Design the piece that joins a robot's last reducer to its tool; 3,000 are needed a year. The tool side must follow ISO 9409-1-125-6-M10, with an 80 H7 recess and a 10 mm pin hole at 90°.

The reducer's output face is 120 mm across. Its fixed case, 146 mm across, ends 3 mm behind that face. It has a central recess 60 mm wide and 7 mm deep, and twelve M8 threads 15 mm deep on a 99 mm circle, the first at 15°. A 6 mm locating pin stands out 8 mm on the same circle at 30°. An O-ring lies in that face between 67 and 75 mm. The tool weighs 165 kg, with its centre 250 mm ahead of the tool face and 200 mm off the axis, and the drive peaks at 1,750 N m. Old grease must be let out here when the reducer is refilled, through an M10x1 port. A 6 mm gauge pin must enter the rim at 90° to set the zero.

This is a round plate with two faces to keep true to each other, so I turn it from C45 and blacken it. The outside is 160 mm. A spigot of 59.96 mm, 3 mm long, centres it in the reducer.

Its 18 mm thickness comes from the screws. Counterbores 9 mm deep sink the M8 heads below the tool face, and 9 mm of steel stays under them. At about 29 kN a screw and a friction of 0.12, twelve hold 12 × 29 × 0.12 × 49.5 = 2,070 N m, above the drive's peak.

The 80 mm recess is 7 mm deep, and the counterbores clear its wall by 2 mm. The six M10 threads go right through for full engagement. The tool's screws may go in 18 mm at most, for longer ones would strike the reducer behind. The locating pin slips into a reamed 6.03 mm hole. The grease port sits on the axis, in the floor of the recess, where a flush plug stays clear of the tool. The gauge hole is reamed 8 mm deep into the rim.

The part in FreeCAD (millimetres):

```python
"""Tool flange. Z runs along its axis toward the tool, from the robot's wrist centre: the reducer's output face lies at 197, the tool face at 215."""

import math
import FreeCAD as App
import Part
from FreeCAD import Vector

FLANGE_X = 215                          # wrist centre to the tool face
X, Y, Z = Vector(1, 0, 0), Vector(0, 1, 0), Vector(0, 0, 1)
ORIGIN = Vector(0, 0, 0)
PLAY = 0.04         # off the diameter of a pilot or a sliding shaft
CLEAR = {4: 4.5, 5: 5.5, 6: 6.6, 8: 9, 10: 11, 12: 13.5, 16: 17.5, 20: 22}
COUNTERBORE = {6: 11, 8: 15, 10: 18, 12: 20, 16: 26}
DOWEL_SLIP = 0.03   # a dowel stays in one piece, and the other slips over it


def polar(radius, degrees):
    return radius * math.cos(math.radians(degrees)), radius * math.sin(math.radians(degrees))


def ring_of(radius, angles):
    return [polar(radius, angle) for angle in angles]


def evenly(count, first=0):
    return [first + 360 * k / count for k in range(count)]


def turned(profile):
    """A profile of (radius, level), revolved about Z."""
    points = [Vector(r, 0, s) for r, s in profile]
    return Part.Face(Part.makePolygon(points + points[:1])).revolve(ORIGIN, Z, 360)


def hole(at, out, d, depth, rise=0):
    """A flat-bottomed hole from a point on a face, that starts rise above it."""
    return Part.makeCylinder(d / 2, depth + rise, at + out * rise, out * -1)


def zero_hole(at, out):
    """One of a joint's two gauge holes: the mastering gauge's pins enter both only at the joint's zero"""
    return hole(at, out, 6, 8, rise=1)


J6_OUTPUT = 197
J6_FLANGE_BOLTS = ring_of(49.5, evenly(12, 15))
J6_CARRIER_DOWEL = polar(49.5, 30)

lead = 1            # lead-in chamfer
pilot = (60 - PLAY) / 2
TOOL_FLANGE = turned([
    (0, J6_OUTPUT - 3),
    (pilot - lead, J6_OUTPUT - 3), (pilot, J6_OUTPUT - 3 + lead),
    (pilot, J6_OUTPUT),
    (80 - lead, J6_OUTPUT), (80, J6_OUTPUT + lead),
    (80, FLANGE_X - lead), (80 - lead, FLANGE_X),
    (40 + lead, FLANGE_X), (40, FLANGE_X - lead),
    (40, FLANGE_X - 7),
    (0, FLANGE_X - 7),
])

FLANGE_HOLES = []
for x, y in J6_FLANGE_BOLTS:
    seat = Vector(x, y, FLANGE_X - 9)
    through = hole(seat, Z, CLEAR[8], FLANGE_X - 9 - J6_OUTPUT + 0.5)
    spot_face = Part.makeCylinder(COUNTERBORE[8] / 2, 9, seat, Z)
    FLANGE_HOLES.append(through.fuse(spot_face))

# tool screws M10, tool pin and dowel
TOOL_HOLES = [hole(Vector(x, y, FLANGE_X), Z, 10, FLANGE_X - J6_OUTPUT) for x, y in ring_of(62.5, evenly(6))]
TOOL_HOLES.append(hole(Vector(*polar(62.5, 90), FLANGE_X), Z, 10, 11))
TOOL_HOLES.append(hole(Vector(*J6_CARRIER_DOWEL, FLANGE_X), Z, 6 + DOWEL_SLIP, FLANGE_X - J6_OUTPUT))

# The way through the wall, and at its mouth the thread M10x1 for a nipple or a taper plug
outlet = Vector(0, 0, FLANGE_X - 7)
J6_OUTLET = hole(outlet, Z, 9, FLANGE_X - 4 - J6_OUTPUT).fuse(hole(outlet, Z, 10, 10))
FLANGE_ZERO = zero_hole(Vector(0, 80, (J6_OUTPUT + FLANGE_X) / 2), Y)

result = TOOL_FLANGE.cut(FLANGE_HOLES + TOOL_HOLES + [J6_OUTLET, FLANGE_ZERO])
Part.show(result)
```
